This is the sliding body of an AGV drive wheel, 400 a year, moving 20 mm toward its base plate; x runs along the travel, y along the axle toward the motor, z from the plate's mounting face, suspension extended. Two bushes at x ±55, y 0 have 32 mm sleeves from z 54 to 126 and flanges below with four M5 on a 43 mm circle, and 33 mm stop washers meet their upper ends; two 30 mm springs at x ±17, y -3 push at z 78 with up to 546 N each, and 14 mm posts inside them end the stroke. The reducer seats at y 25, z 110 with a 50 mm nose reaching y -11 and four M5 on a 70 mm circle, all M5 at 45 degrees, while the wheel, its back at y -27 with a 44 mm boss entering, brings 800 N, briefly 1,500 N, at y -45 and 520 N horizontally, 67.5 mm from the axle.

Guides, springs and reducer must keep their positions to one another, so I mill one block of 6061, 165 x 50 x 101 mm. Casting tools would not pay at 400 a year. Both bush seats are bored in one set-up, and so are the reducer's face and pilot.

The 50 mm thickness leaves 2 mm to the wheel and 9 mm of wall beside each bush. The 32 mm seats are 58 mm deep; above them, 34 mm bores let the stop washers pass. The shoulders slope from a 60 mm flat down to 71 mm height, which saves weight where nothing is mounted.

Spring pockets 31 mm wide and 24 mm deep put the seats at z 78 and leave 7 mm under the pilot bore. The reducer's screws enter from the wheel's side, with their heads seated 18 mm deep. Under the two lower counterbores only 2.5 mm remains above the pockets. I accept that local web, since thicker metal around it carries the spring.

The model, in FreeCAD:

```python
"""Carrier. Here z starts at its underside, which is z 54 from the plate's mounting face; x and y are the brief's."""

import math
import FreeCAD as App
import Part
from FreeCAD import Vector

LEAD = 0.5  # lead-in chamfer on seats, spigots and shaft ends
PITCH = {3: 0.5, 4: 0.7, 5: 0.8, 6: 1, 8: 1.25, 16: 1.5, 30: 1.5}
TAP_DRILL = {3: 2.5, 4: 3.3, 5: 4.2, 6: 5, 8: 6.8, 16: 14.5, 30: 28.5}
CLEARANCE = {3: 3.4, 4: 4.5, 5: 5.5, 6: 6.6, 8: 9}
COUNTERBORE = {4: 7.5, 5: 9.5}
RUN_OUT = 2  # pitches drilled beyond a blind thread
AXLE_Z = 110
ROD_X = 55
SPRING_X, SPRING_Y = 17, -3  # toward the wheel, which eases the guides
SPRING_POCKET_D = 31
CARRIER_POCKET = 24
CARRIER_L, CARRIER_T, CARRIER_H, CARRIER_Z = 165, 50, 101, 54
CARRIER_SIDE_H, CARRIER_FLAT = 71, 60
CARRIER_CORNER = 0.5  # breaks the edges from face to face
STOP_BORE_D = 34
STOP_FLOOR = 58
BUSH_D = 32
BUSH_PCD = 43
BUSH_THREAD = 11
NOSE_D, FLANGE_PCD = 50, 70  # 60 frame: 50 pilot, four holes on a 70 circle
NOSE_SCREW_SINK = 18
AXLE_H = AXLE_Z - CARRIER_Z


def circle_of(count, radius, start=0):
    return [(radius * math.cos(a), radius * math.sin(a)) for a in (math.radians(start + k * 360 / count) for k in range(count))]


UP, DOWN = Vector(0, 0, 1), Vector(0, 0, -1)
FORWARD, BACKWARD = Vector(0, -1, 0), Vector(0, 1, 0)


def blind(d, depth, at, along):
    return [Part.makeCylinder(d / 2, depth, at, along)]


def seat(d, depth, at, along):
    """A bore with its lead-in."""
    return blind(d, depth, at, along) + [Part.makeCone(d / 2 + LEAD, d / 2, LEAD, at, along)]


def tapped(d, depth, at, along):
    return blind(d, depth, at, along) + blind(TAP_DRILL[d], depth + RUN_OUT * PITCH[d], at, along)


RODS_AT = [(-ROD_X, 0), (ROD_X, 0)]
SPRINGS_AT = [(-SPRING_X, SPRING_Y), (SPRING_X, SPRING_Y)]
BUSH_HOLES = circle_of(4, BUSH_PCD / 2, 45)
BUSH_SCREWS = [(x + u, v) for x, _ in RODS_AT for u, v in BUSH_HOLES]
FLANGE_HOLES = circle_of(4, FLANGE_PCD / 2, 45)
CARRIER_OUTLINE = [(CARRIER_L / 2, 0), (CARRIER_L / 2, CARRIER_SIDE_H), (CARRIER_FLAT / 2, CARRIER_H),
                   (-CARRIER_FLAT / 2, CARRIER_H), (-CARRIER_L / 2, CARRIER_SIDE_H), (-CARRIER_L / 2, 0)]

front = Vector(0, -CARRIER_T / 2, AXLE_H)
back = Vector(0, CARRIER_T / 2, AXLE_H)

outline = Part.makePolygon([Vector(x, -CARRIER_T / 2, z) for x, z in CARRIER_OUTLINE + CARRIER_OUTLINE[:1]])
carrier = Part.Face(outline).extrude(Vector(0, CARRIER_T, 0))
carrier = carrier.makeFillet(CARRIER_CORNER, [e for e in carrier.Edges if e.BoundBox.YLength > CARRIER_T / 2])

holes = seat(NOSE_D, CARRIER_T, back, FORWARD)
for x, z in FLANGE_HOLES:
    at = front + Vector(x, 0, z)
    holes += blind(COUNTERBORE[5], NOSE_SCREW_SINK, at, BACKWARD)
    holes += blind(CLEARANCE[5], CARRIER_T, at, BACKWARD)
for x, y in RODS_AT:
    holes += seat(BUSH_D, STOP_FLOOR, Vector(x, y, 0), UP)
for x, y in BUSH_SCREWS:
    holes += tapped(5, BUSH_THREAD, Vector(x, y, 0), UP)
for x, y in SPRINGS_AT:
    holes += seat(SPRING_POCKET_D, CARRIER_POCKET, Vector(x, y, 0), UP)
for x, y in RODS_AT:
    holes += blind(STOP_BORE_D, CARRIER_H - STOP_FLOOR, Vector(x, y, CARRIER_H), DOWN)

for hole in holes:
    carrier = carrier.cut(hole)

result = carrier.removeSplitter()
Part.show(result)
```
